Inside a drone's folding arm, a braided wiring harness 8 mm thick enters a tube of 27 mm bore just past the hinge. Something must grip the harness there, so that folding pulls on the slack in the body and not on the wires' ends in the arm, and keep it off the metal edge at the tube's mouth. It is pushed in from the tube's inner end to a depth of 15 mm, after the harness has been fitted with its connectors. On two of the six arms a 6 mm liquid hose runs beside the harness and needs the same hold; one part should serve all arms. Expect vibration, damp and traces of pesticide. Yearly quantity: 7,200.

The grip has to come from squeeze alone, because there is no room for a fastener inside the tube. I mould a soft TPE disc, 6 mm thick and 27.4 mm across, which the 27 mm bore presses together by 0.4 mm.

It has two holes side by side. The harness hole is 7.6 mm for the 8 mm braid, and the hose hole 5.8 mm for the 6 mm hose, so both are held without being crushed. Their centres lie 5.5 and 6 mm either side of the middle, which leaves over 4 mm of rubber between them and round them. On arms without a hose the second hole stays open.

The harness already has its connectors, so it can't be threaded through. A 0.8 mm slit from its hole to the rim lets the bung open sideways over it, and the tube then presses the slit shut. The hose has a plain end and is simply pushed through. A 1 mm chamfer on the leading edge starts the bung in the bore.

CAD program (OpenSCAD, mm):

```openscad
// Tube bung. Grips the harness just beyond the fold and keeps it off the metal
// edge at the tube's mouth. It opens at a slit, which the tube presses shut.
// z = 0 is the face toward the hinge, 15 mm inside the tube's inner end, and
// z points further into the tube.

$fn = 96;

TUBE_D = 30;
TUBE_WALL = 1.5;
BUNG_T = 6;
BUNG_GRIP = 0.4;
BUNG_SLIT = 0.8;
BUNG_HOLES = [[5.5, 7.6], [-6, 5.8]];  // place across the tube and diameter, for the harness and the hose
BUNG_CHAMFER = 1;
eps = 0.01;

module bung(bore, holes) {
    r = (bore + BUNG_GRIP) / 2;
    difference() {
        rotate_extrude()
            polygon([
                [0, 0],
                [r, 0],
                [r, BUNG_T - BUNG_CHAMFER],
                [r - BUNG_CHAMFER, BUNG_T],
                [0, BUNG_T]
            ]);
        for (hole = holes)
            translate([hole[0], 0, -eps])
                cylinder(d = hole[1], h = BUNG_T + 2 * eps);
    }
}

difference() {
    bung(TUBE_D - 2 * TUBE_WALL, BUNG_HOLES);
    translate([BUNG_HOLES[0][0], -BUNG_SLIT / 2, -eps])
        cube([TUBE_D - BUNG_HOLES[0][0], BUNG_SLIT, BUNG_T + 2 * eps]);
}
```
